At each end of a heater's travel an inductive switch has to notice that the slide has arrived. The slide is a flat yoke of 4 mm stainless sheet, and it needs a target standing on its upper face. The switch looks along the direction of travel. Its sensing area is 18 mm square and lies from 3 to 21 mm above the yoke. It reads 5 mm on mild steel, and the slide stops with the target 1.5 mm away. The target carries no load, but it must not shift over years of heat and fat vapour. There are two on each machine, so 400 a year.

A plain upright plate is enough. At 24 mm wide it overlaps the sensing area by 3 mm on each side, and at 26 mm high it ends 5 mm above it, so small errors in placing don't matter.

Stainless 304 shortens an inductive switch's range to roughly 0.7 of its value on mild steel. That still leaves about 3.5 mm against a gap of 1.5, so there is no need for a plated steel target that could rust. Being the same steel and the same 4 mm as the yoke, it welds on easily and can't work loose. It is laser-cut, with its two upper corners rounded to 3 mm.

The model, in FreeCAD:

```python
"""Yoke flag. Stands on the yoke and trips a limit switch."""

import FreeCAD as App
import Part
from FreeCAD import Vector

YOKE_FLAG = (24, 4, 26)

wide, thick, high = YOKE_FLAG
flag = Part.makeBox(wide, thick, high, Vector(-wide / 2, -thick / 2, 0))
top_corners = [
    e for e in flag.Edges
    if abs(e.CenterOfMass.z - high) < 1e-6 and abs(abs(e.CenterOfMass.x) - wide / 2) < 1e-6
]

result = flag.makeFillet(3, top_corners)
Part.show(result)
```
